A service window in the top of a welded and painted gripper housing needs a removable cover against dust. The window is 306 mm in x by 610 mm in y. From its centre, M4 holes are tapped in the surrounding plate at x = 162, y = ±244 and ±270, and at x = -166, y = ±270; welding may shift them by half a millimetre. The cover must stay between x = -177 and 174 and within y = ±320, 4 mm short of the suspension springs. It carries nothing but itself and comes off by hand for service. A head has two such windows, so 100 covers a year.

With no load to carry, 2 mm of aluminium 5052 is enough, and the cover weighs about 1.2 kg. It is a flat laser-cut blank, painted, with no folds that would need a press brake.

At 346 x 632 mm it overlaps the window by 18 mm on the side with four screws, 22 mm on the opposite side and 11 mm at each end. It stays 4 mm inside the springs' limit.

The six holes are 5.5 mm for M4 screws. That gives 0.75 mm of play all round, which takes up the welding error, and a 7.6 mm button head still covers the hole. Corners are rounded to 3 mm for the hands that lift it off.

The model, in CadQuery:

```python
"""Hatch. The origin is the middle of its underside, 2 mm toward -X from the window's centre."""

import cadquery as cq

SIDES = (-1, 1)
CLEAR = {3: 3.4, 4: 4.5, 5: 5.5, 6: 6.6, 8: 9, 10: 11, 12: 13.5, 16: 17}


def quad(x, y):
    return [(i * x, j * y) for i in SIDES for j in SIDES]


HATCH_L = 346
HATCH_W = 632
HATCH_T = 2
HATCH_HOLES = quad(164, 270) + [(164, s * 244) for s in SIDES]  # a pair at each end of the +X side, a single hole at each end of the other
length = HATCH_L
width = HATCH_W
t = HATCH_T
holes = HATCH_HOLES
d = CLEAR[5]

cover = (
    cq.Workplane("XY")
    .rect(length, width)
    .extrude(t)
    .edges("|Z")
    .fillet(3)
    .faces(">Z")
    .workplane(origin=(0, 0, 0))
    .pushPoints(holes)
    .hole(d)
)

result = cover
```
